Between a robot's shoulder reducer and its motor, the iron housing's back wall is left open, and this part closes it and holds the shaft seal that keeps grease out of the motor. It goes in from the reducer's side into a 116 mm bore, 12 mm deep, against a shoulder that is open to 110 mm, with 16 mm of free room beyond the bore; on the same axis a 35 mm gear hub runs at up to 3000 rpm in a 35 x 47 x 7 mm lip seal. It sees only slight grease pressure, at 0 to 45 °C, and 300 are needed a year.

Everything here is round and lightly loaded, so this is a plain disc turned from 6061 aluminium.

It is 12 mm thick and fills its bore's depth. The outside is 116.08 mm, a press fit that needs no screws and no separate gasket. Aluminium shrinks more than iron in the cold: from 20 down to 0 °C it loses about 0.03 mm of the 0.08 mm, so it stays tight. Chamfered edges start it straight.

The seal's 47 mm seat is 8 mm deep and opens toward the motor. A lip 4 mm thick behind it stops the seal on the grease side, and its 38 mm hole leaves 1.5 mm all round the hub. The seat and the outside are both turned about one axis, which keeps the seal true to the hub.

The part in CadQuery (millimetres):

```python
"""J2 seal carrier."""

import cadquery as cq

LEAD = 0.5
SEAL = 7  # width of the lip seals
CARRIER_THICK = 12
CARRIER_TIGHT = 0.08
J2_HUB = 35
J2_SEAL = 47
J2_SEAL_CARRIER = 116
d = J2_SEAL_CARRIER
seal = J2_SEAL
hub = J2_HUB

r, seat, way = (d + CARRIER_TIGHT) / 2, seal / 2, (hub + 3) / 2
carrier = (
    cq.Workplane("XZ")
    .polyline([
        (seat + LEAD, 0),
        (r - LEAD, 0),
        (r, 1.5),
        (r, CARRIER_THICK - LEAD),
        (r - LEAD, CARRIER_THICK),
        (way, CARRIER_THICK),
        (way, SEAL + 1),
        (seat, SEAL + 1),
        (seat, LEAD),
    ])
    .close()
    .revolve(360, (0, 0, 0), (0, 1, 0))
)

result = carrier
```
